On the left flank of a child's robot, an ultrasonic ranger looks out through a shallow recess. Your part is the floor of that recess and the ranger's mount.

Datum: the middle of the recess, on the flank's outer skin. The flank is a curved ABS shell, 2.5 thick, with an upright slot through it, 50 × 22 with round ends. The ranger's board is 16 × 53, with screw holes for 2.2 mm screws 47 apart on the upright centreline. Two barrels of 12.6 diameter stand 25 apart on the same line, and one of 3.6 sits midway, 4 to the side toward the chest. All rise 6 above the board and need a clear view.

The ranger weighs 8 g. Fingers will poke at the recess, so it must not push in easily, and no fastener may show. 1,000 a year, indoors.

Nothing may show outside, so the plate goes in from behind. A plug closes the slot from behind with about 0.2 mm of play; it enters only where the skin curves away, by about 0.7 mm at most. A 2.5 mm flange round it is bonded to the flank's inside. The flange follows the curved skin with 0.2 mm for adhesive. A finger presses the plate inward, against the bond, so the flange runs all the way round.

It is moulded in ABS like the flank, so both bond well and match. The floor lies 2.5 mm under the skin and is 2 mm thick; the back is hollowed behind it. The flange is 2 mm thick too, with its back following the skin. With a flat back, level with the plug's, it would be 3.2 to 4.4 mm thick and make a solid rim 3.9 mm wide with the plug's wall, about twice the floor, which invites sink marks at the floor's visible edge. The plug's wall stands behind that edge as a rib; at 1.8 mm, 0.9 of the floor, it would still leave a sink mark, so the hollow is wide enough to leave 1.2 mm at the rib's root, 0.6 of the floor. Behind the flange the rib narrows toward the back, so that it draws from the rear half of the mould.

Two 13 mm holes and one of 4 mm give the barrels 0.2 mm of play all round. Two bosses, 47 mm apart, seat the board 9.5 mm under the skin. The barrels then end 1 mm below the visible floor, out of reach of a flat hand. The 1.8 mm pilot holes stop inside the floor, so the screws stay hidden.

The part in build123d (millimetres):

```python
"""Sonar plate left."""

import math
from functools import cache
from build123d import *

TORSO_SPLIT = 4
TORSO = ((258, 67, -67, 55, 2.6, 0, -6), (286, 80, -76, 60, 2.5, 0, -8), (318, 88, -82, 65, 2.2, 0, -8), (348, 97, -84, 70, 2.05, 0, -6), (372, 101, -81, 74, 2.1, 0, 0), (396, 102, -76, 74, 2.2, 10, TORSO_SPLIT),
         (412, 97, -69, 68, 2.3, 18, TORSO_SPLIT), (421, 80, -62, 61, 2.3, 21, TORSO_SPLIT), (426, 60, -56, 54, 2.2, 20, TORSO_SPLIT), (428, 40, -42, 40, 2.1, 13, TORSO_SPLIT), (430, 12, -8, 16, 2, 0, TORSO_SPLIT))
WALL = 2.5
DRAFT = 0.7
SLOPE = math.tan(math.radians(DRAFT))
GLUE = 0.2
LINING = 2
FAR = 400
FINE_PILOT = 1.8
FINE_BOSS_D = 4.6
SONAR_AT, SONAR_TURN, SONAR_LEAN, SONAR_SLANT = (60, -66, 329), 34, -5, 5
SONAR_RECESS, SONAR_FLOOR, SONAR_D, SONAR_PITCH, SONAR_SCREWS, SONAR_SEAT = (50, 22), 2.5, 13, 25, 47, 9.5


def even(rows, count):
    """Rows at even steps, on curves that pass through the given ones and never overshoot them."""
    steps = [math.hypot(b[0] - a[0], max(abs(v - u) for u, v in zip(a[1:4], b[1:4]))) for a, b in zip(rows, rows[1:])]
    rates = [[(v - u) / h for u, v in zip(a, b)] for a, b, h in zip(rows, rows[1:], steps)]
    slopes = [rates[0], *([2 * p * q / (p + q) if p * q > 0 else 0 for p, q in zip(a, b)] for a, b in zip(rates, rates[1:])), rates[-1]]
    for i in range(count):
        s, k = i * sum(steps) / (count - 1), 0
        while k < len(steps) - 1 and s > steps[k]:
            s, k = s - steps[k], k + 1
        t, h = s / steps[k], steps[k]
        yield [(1 + 2 * t) * (1 - t) ** 2 * a + t * (1 - t) ** 2 * h * p + t * t * (3 - 2 * t) * b + t * t * (t - 1) * h * q for a, b, p, q in zip(rows[k], rows[k + 1], slopes[k], slopes[k + 1])]


RING, SIDE_POINTS = 24, (6, 18)


def ring(z, half, front, back, full, dip=0, widest=None):
    """Points round one row, from the middle of the back. A full row leans in from its widest line, for draft."""
    mid, lean = ((front + back) / 2, 0) if widest is None else (widest, SLOPE)
    for k in range(RING):
        s, c = math.sin(2 * math.pi * k / RING), math.cos(2 * math.pi * k / RING)
        r = (abs(s) ** full + abs(c) ** full) ** (-1 / full)
        y = (back - mid if c > 0 else mid - front) * r * c
        yield Vector((lean * abs(y) - half) * r * s, mid + y, z - dip * max(-c, 0) ** 1.6)


def hoop(points, halves=False):
    if not halves:
        return Wire([Edge.make_spline(points, periodic=True, parameters=list(range(RING + 1)))])
    a, b = SIDE_POINTS
    edges = []
    for side, way in ((points[a:b + 1], 1), (points[b:] + points[:a + 1], -1)):
        step = way * abs(side[1].Y - side[0].Y)
        edges.append(Edge.make_spline(side, [Vector(SLOPE, -1) * step, Vector(SLOPE, 1) * step], parameters=list(range(len(side))), scale=False))
    return Wire(edges)


@cache
def skin(rows, depth=0):
    """The solid through the rows, smooth between its creases, or the one that lies an even depth under it."""
    halves, ends = len(rows[0]) > 6, [0, *[k for k in range(1, len(rows)) if rows[k] == rows[k - 1]], len(rows)]
    grids = [[list(ring(*row)) for row in even(rows[a:b], 2 * (b - a) + 2 if b - a > 2 else 2)] for a, b in zip(ends, ends[1:])]

    def normal(grid, i, k):
        along = Vector(0, k - RING / 2) if halves and k in SIDE_POINTS else grid[i][(k + 1) % RING] - grid[i][k - 1]
        return along.cross(grid[min(i + 1, len(grid) - 1)][k] - grid[max(i - 1, 0)][k]).normalized()

    normals = [[[normal(grid, i, k) for k in range(RING)] for i in range(len(grid))] for grid in grids]
    for below, above in zip(normals, normals[1:]):
        below[-1] = above[0] = [(a + b) / (1 + a.dot(b)) for a, b in zip(below[-1], above[0])]
    runs = [[[p - n * depth for p, n in zip(*row)] for row in zip(*run)] for run in zip(grids, normals)]
    for i, z in ((0, rows[0][0] + depth), (-1, rows[-1][0] - depth)):
        runs[i][i] = [Vector(p.X, p.Y, z) for p in runs[i][i]]
    hoops = [[hoop(points, halves) for points in run] for run in runs]
    if len(hoops) == 1:
        return Solid.make_loft(hoops[0])
    return Solid(Shell([Face(hoops[0][0]), *[face for run in hoops for face in Shell.make_loft(run).faces()], Face(hoops[-1][-1])]))


def cone(d, start, end, on=Plane.XY, angle=DRAFT):
    """A rod of diameter d at its start, which widens toward its end, or narrows if the angle is negative."""
    plane, long = on.offset(start), abs(end - start)
    return Solid.make_cone(d / 2, d / 2 + long * math.tan(math.radians(angle)), long, plane if end > start else plane.reverse())


def facing(at, turn=0, lean=0, slant=0):
    """A plane on the skin whose normal looks to the front, turned toward +x and leant upward."""
    return Plane(Pos(at) * Rot(0, 0, turn) * Rot(90 - lean, 0, 0) * Rot(0, 0, -slant))


def flared(plane, outline, *levels):
    """The solid through outline(wider) at each level: so much wider, at that height over the plane."""
    return Solid.make_loft([plane.offset(height) * outline(wider) for wider, height in levels], ruled=True)


def drafted(plane, outline, start, end, wider=0, angle=DRAFT):
    """A prism that widens from its start, or narrows if the angle is negative."""
    return flared(plane, outline, (wider, start), (wider + abs(end - start) * math.tan(math.radians(angle)), end))


def oblong(wide, high, corner=None):
    """A rectangle with round corners, or a slot."""
    def outline(wider):
        with BuildSketch(mode=Mode.PRIVATE) as s:
            if corner:
                RectangleRounded(wide + 2 * wider, high + 2 * wider, corner + wider)
            else:
                SlotOverall(max(wide, high) + 2 * wider, min(wide, high) + 2 * wider, rotation=90 * (high > wide))
        return s.wire()
    return outline


SONARS = [facing((s * SONAR_AT[0], *SONAR_AT[1:]), s * SONAR_TURN, SONAR_LEAN, s * SONAR_SLANT) for s in (1, -1)]
SONAR_SLOT = oblong(*SONAR_RECESS[::-1])
SONAR_FLANGE = (2.5, 7)  # width, and how deep under the skin the rib along it ends


@cache
def make_sonar_plate_left():
    """The floor of the recess, drawn about its middle on the skin. Its flange is bonded to the flank's inside."""
    (wide, back), screws = SONAR_FLANGE, [(0, s * SONAR_SCREWS / 2) for s in (-1, 1)]
    with BuildPart() as p:
        add(drafted(Plane.XY, SONAR_SLOT, -back, 2, wide, -DRAFT) & Location(SONARS[0]).inverse() * skin(TORSO, WALL + GLUE))
        add(Location(SONARS[0]).inverse() * skin(TORSO, WALL + GLUE + LINING), mode=Mode.SUBTRACT)  # the flange's back follows the skin
        add([drafted(Plane.XY, SONAR_SLOT, -SONAR_FLOOR - LINING, end, -GLUE, -DRAFT) for end in (-SONAR_FLOOR, -back)])  # the plug narrows both ways from the floor's back, for draft
        add(drafted(Plane.XY, SONAR_SLOT, -SONAR_FLOOR - LINING, -back - 1, -GLUE - 0.6 * LINING), mode=Mode.SUBTRACT)  # leaves a rib, thin enough not to sink the floor's edge
        add([cone(FINE_BOSS_D, -SONAR_SEAT, -SONAR_FLOOR - 1.8, Plane((x, y, 0))) & (Location(SONARS[0]).inverse() * skin(TORSO, WALL + 0.6) + drafted(Plane.XY, SONAR_SLOT, -back, 0, -1)) for x, y in screws])
        holes(Plane.XY, [(0, s * SONAR_PITCH / 2) for s in (-1, 1)], SONAR_D)
        holes(Plane.XY, [(-4, 0)], 4)
        holes(Plane.XY.offset(-SONAR_SEAT), screws, FINE_PILOT, 5.5)
    return p.part


def holes(plane, places, d, depth=FAR):
    with BuildSketch(plane) as s:
        with Locations(*places):
            Circle(d / 2)
    extrude(s.sketch, amount=depth, both=True, mode=Mode.SUBTRACT)


result = make_sonar_plate_left()
```
